- Keeps rain and dust out of an arm joint, between a round service cap and the flat sheet cover that it closes.
- Datum: the joint's axis.
- Cap: a flat rim from 76 to 100 mm diameter. Cover: flat, with a 76 mm opening.
- Five M3 screws pass through at 46.5 mm radius, at 15°, 150°, 195°, 240° and 285°.
- The gap between cap and cover is 1.2 mm when the screws are tight.
- The cap comes off for service and goes back on the same seal. Up to 40 °C, sunlight.
- 120 a year.

The screws pass through the sealing face, so the ring has to seal on both sides of each hole. I centre its width on them: 86 mm inside and 100 mm outside puts the middle at 46.5 mm radius. Each 3.4 mm hole then has 1.8 mm of rubber on either side.

Covering the whole 12 mm rim would add about 60 % to the area to squeeze, and the screws are unevenly spread, with one gap of 135°. A 7 mm band needs less force there.

EPDM stands sun and rain and recovers after the cap has been off. The sheet is 1.5 mm thick, so the 1.2 mm gap squeezes it by 20 %. The ring is cut flat from sheet with its holes.

The model, in build123d:

```python
"""Cap gasket."""

from math import cos, radians, sin
from build123d import *

def polar(r, angle, centre=(0, 0)):
    return (centre[0] + r * cos(radians(angle)), centre[1] + r * sin(radians(angle)))


CLEAR = {3: 3.4, 4: 4.5, 5: 5.5, 6: 6.6, 8: 9, 10: 10.5}
GASKET_SHEET = 1.5
ROOT_D = 100
HUB_OPENING = 76
CAP_SCREW_R = ROOT_D / 2 - 3.5
CAP_COVER_SCREW = [polar(CAP_SCREW_R, 15)]  # the arm is hollow under the cover here, so this screw is tapped in the cover itself
CUT, ORIGIN = Mode.SUBTRACT, [(0, 0)]
FROM_FOOT = (Align.CENTER, Align.CENTER, Align.MIN)


def boss(d, z0, z1, points=ORIGIN, plane=Plane.XY, mode=Mode.ADD):
    with Locations(*[plane.location * Pos(x, y, min(z0, z1)) for x, y in points]):
        Cylinder(d / 2, abs(z1 - z0), align=FROM_FOOT, mode=mode)


def holes(d, z0, z1, points=ORIGIN, plane=Plane.XY):
    boss(d, z0, z1, points, plane, CUT)


def cap_screws():
    return [polar(CAP_SCREW_R, a) for a in range(150, 300, 45)]


with BuildPart() as gasket:
    boss(ROOT_D, 0, GASKET_SHEET)
    holes(HUB_OPENING + 10, 0, GASKET_SHEET)
    holes(CLEAR[3], 0, GASKET_SHEET, cap_screws() + CAP_COVER_SCREW)

result = gasket.part
```
